The front of a control cabinet is 1.9 mm sheet with three openings side by side. Its two doors turn on pivot screws above and below, and the sheet is too thin to hold them. This part does, once over the openings and once under them.

Measure from the front's inner face, and sideways from the middle of the centre opening.

- Pivot screws: M6 with 6 mm of thread, at 164 mm left and right, 14.1 mm behind the inner face.
- The openings run from 668 mm left to 468 mm right. The strip of sheet left above them is 25 mm high, below them 36 mm.
- The cabinet's end walls are 698 mm left and 498 mm right.
- Load at each pivot: up to 170 N sideways, when someone leans on an open door.
- It is joined to the steel front for good, before the two are painted.
- 240 a year.

One continuous bar serves both doors and stiffens the narrow strip of sheet along the openings; two small blocks would hold the pivots but leave the strip weak. It is cut flat from S235 plate, which welds well to the front.

The thickness comes from the pivot screws. At 6.35 mm the plate takes all 6 mm of their thread, so no nut is needed where a spanner hardly reaches. The bar is 30.1 mm deep, which puts the threads near its middle, with about 11 mm of metal in front of them.

It is 1,110 mm long, from 655 mm left to 455 mm right, and stops 43 mm short of each end wall, which leaves room for the torch. Both threads are cut in the same piece, so the doors' spacing doesn't depend on the welder. The same piece fits above and below.

The part in FreeCAD (millimetres):

```python
"""Door rail. Welded behind the front, over and under the openings; takes the doors' pivots.
The front's inner face is y = -388.1, and y runs into the cabinet; x = 0 is the middle of the centre opening, and z = 0 the bar's underside"""

import FreeCAD as App
import Part
from FreeCAD import Vector

THIN = 1.9
THICK = 6.35
CAB_X = (-700, 500)
CAB_Y = 390
PANEL_X, MULLION = 116, 25
DOOR_FLANGE = 28


class LeftDoor:
    """The opening of a door: hinge side, lock side, and the face it lies in."""
    HINGE, LOCK, FACE = -PANEL_X - MULLION, CAB_X[0] + 32, -CAB_Y


class RightDoor:
    HINGE, LOCK, FACE = PANEL_X + MULLION, CAB_X[1] - 32, -CAB_Y


for door, (from_edge, from_face) in ((LeftDoor, (23, 16)), (RightDoor, (23, 16))):  # the pivot
    door.HAND = 1 if door.LOCK > door.HINGE else -1
    door.PIVOT = (door.HINGE + door.HAND * from_edge, door.FACE + from_face)


def block(x, y, z):
    """A box between limits."""
    return Part.makeBox(x[1] - x[0], y[1] - y[0], z[1] - z[0], Vector(x[0], y[0], z[0]))


rail = block((CAB_X[0] + 45, CAB_X[1] - 45), (THIN - CAB_Y, DOOR_FLANGE + 4 - CAB_Y), (0, THICK))
for x, y in (LeftDoor.PIVOT, RightDoor.PIVOT):
    rail = rail.cut(Part.makeCylinder(6 / 2, THICK, Vector(x, y, 0)))

result = rail
Part.show(result)
```
